We need the foot of a hydraulic lifting column, 300 a year. It joins a hand-sized pump to the ram's pressure tube and holds both valves.

Datum: centre of the underside, x towards the pump, z up.

- Column tube: 114.3 mm outside, bored 109 mm for its last 17 mm, end at z = 44; O-ring 104 × 3.
- Pressure tube: 47 mm end, axis x = −21, foot at z = 5, O-ring at z = 54. Oil enters a groove round it at z = 10.5.
- Pump barrel: 34 mm, axis x = 31, pressed in 14 mm, open end at z = 46. A pin on its plunger must reach the delivery ball.
- Valves: two M14 × 1 seats over 8 mm balls, in sprung chambers 11 mm wide and 17 mm deep.
- M8 tie bolts from above at y = ±40; M8 screws from the steel base plate on a 62 mm square.

Oil is at 1.9 MPa under the rated load; design for 3 MPa. The column's tilting moment is 294 N·m.

The interfaces are round bores and the pressure is low, so this is a 6061-T6 disc, turned, then milled and drilled. At 60 mm high it takes the tube 55 mm deep. The 5 mm floor left under the tube is backed by the steel plate.

The delivery valve sits on the barrel's axis, in the floor of a 20 mm pocket, where the plunger's pin can reach it. One straight 5 mm drilling at z = 10.5 runs in from the side, through that valve's chamber, to the tube's groove. An M10 × 1 plug in a recess shuts its mouth.

The suction valve stands beside the barrel at y = −26.5, opening at the top into the reservoir. A window 25 mm across and 5 mm high joins its chamber to the space under the barrel. A T-slot cutter goes down the 34 mm pocket and moves 11 mm sideways to cut it.

The tube's bore has a 30° lead-in, so its O-ring is not cut.

The model, in OpenSCAD:

```openscad
// Lower block.

$fn = 180;

BASE_BOLT_PITCH = 62;
RAM_X = -21;
ORIFICE_UP = 5.5;
SEAT_D = 47;
SEAT_LEAD = 1;
SPIGOT_D = 108.9;
SPIGOT_L = 16;
SPIGOT_GROOVE_D = 104.3;  // for O-ring 104 x 3
SPIGOT_GROOVE_W = 4;
TIE_Y = 40;
PLUG_D = 10;
PLUG_RECESS_D = 15;
PLUG_RECESS_L = 5;
LOWER_D = 114;
LOWER_H = 60;
WELL_L = 55;
PUMP_X = 31;
POCKET_D = 34;  // the barrel's pocket
POCKET_L = 20;
PASSAGE_D = 5;  // from the delivery valve to the pressure tube
INLET_Y = -26.5;
INLET_UP = 5;  // the suction valve's mouth stands clear of what settles
WINDOW_D = 25;  // its way to the barrel
WINDOW_H = 5;
WINDOW_Y = -11;
VALVE_D = 14;
VALVE_L = 16;
VALVE_NOSE_L = 4;
CHAMBER_D = 11;
CHAMBER_L = 17;
LEAD = 1;
FINE_PITCH = 1;
TAPPED = [[8, 6.8, 20, 24], [PLUG_D, 9, 10, 13]];  // thread, core drill, thread depth, drill depth
PASSAGE_UP = LOWER_H - WELL_L + ORIFICE_UP;
BASE_BOLTS = [for (i = [-1, 1], j = [-1, 1]) [i * BASE_BOLT_PITCH / 2, j * BASE_BOLT_PITCH / 2]];
TIE_BOLTS = [[0, -TIE_Y], [0, TIE_Y]];
VALVES = [  // delivery, suction: mouth and depth of each seat's hole
    [[PUMP_X, 0, LOWER_H - POCKET_L], VALVE_L],
    [[PUMP_X, INLET_Y, LOWER_H], VALVE_L - INLET_UP]
];
shoulder = LOWER_H - SPIGOT_L;
eps = 0.01;

// A flat-bottomed hole that runs down -z from the origin.
module bore(d, depth) {
    translate([0, 0, -depth]) cylinder(d = d, h = depth + eps);
}

module tapped(d) {
    for (t = TAPPED) if (t[0] == d) {
        bore(d, t[2]);
        bore(t[1], t[3]);
    }
}

// A half section of [diameter, height] corners, revolved about z.
module turned(outline) {
    rotate_extrude() polygon([for (p = outline) [p[0] / 2, p[1]]]);
}

// Corners of a groove in an outline that rises.
function groove(d, floor_d, middle, width) = [
    [d, middle - width / 2], [floor_d, middle - width / 2],
    [floor_d, middle + width / 2], [d, middle + width / 2]
];

// A bore for the pressure tube, with a 30 degree lead-in for its O-ring.
module tube_seat(depth) {
    turned([
        [0, -depth], [SEAT_D, -depth], [SEAT_D, -SEAT_LEAD / tan(30)],
        [SEAT_D + 2 * SEAT_LEAD, 0], [SEAT_D + 2 * SEAT_LEAD, eps], [0, eps]
    ]);
}

module valve_seat(depth) {
    bore(VALVE_D, depth - VALVE_NOSE_L / 2);
    bore(VALVE_D - FINE_PITCH, depth);
    bore(CHAMBER_D, depth + CHAMBER_L);
}

module blank() {
    turned(concat(
        [[0, 0], [LOWER_D - 2 * LEAD, 0], [LOWER_D, LEAD], [LOWER_D, shoulder], [SPIGOT_D, shoulder]],
        groove(SPIGOT_D, SPIGOT_GROOVE_D, LOWER_H - SPIGOT_L / 2, SPIGOT_GROOVE_W),
        [[SPIGOT_D, LOWER_H - LEAD], [SPIGOT_D - 2 * LEAD, LOWER_H], [0, LOWER_H]]
    ));
}

difference() {
    blank();
    translate([RAM_X, 0, LOWER_H]) tube_seat(WELL_L);
    translate([PUMP_X, 0, LOWER_H]) bore(POCKET_D, POCKET_L);
    for (v = VALVES) translate(v[0]) valve_seat(v[1]);

    // suction valve to barrel
    translate([PUMP_X, WINDOW_Y, LOWER_H - POCKET_L]) cylinder(d = WINDOW_D, h = WINDOW_H);

    translate([LOWER_D / 2, 0, PASSAGE_UP]) rotate([0, 90, 0]) {
        bore(PASSAGE_D, LOWER_D / 2 - RAM_X);  // delivery valve to ram
        bore(PLUG_RECESS_D, PLUG_RECESS_L);
        translate([0, 0, -PLUG_RECESS_L]) tapped(PLUG_D);
    }

    for (p = TIE_BOLTS) translate([p[0], p[1], LOWER_H]) tapped(8);
    for (p = BASE_BOLTS) translate(p) rotate([180, 0, 0]) tapped(8);
}
```
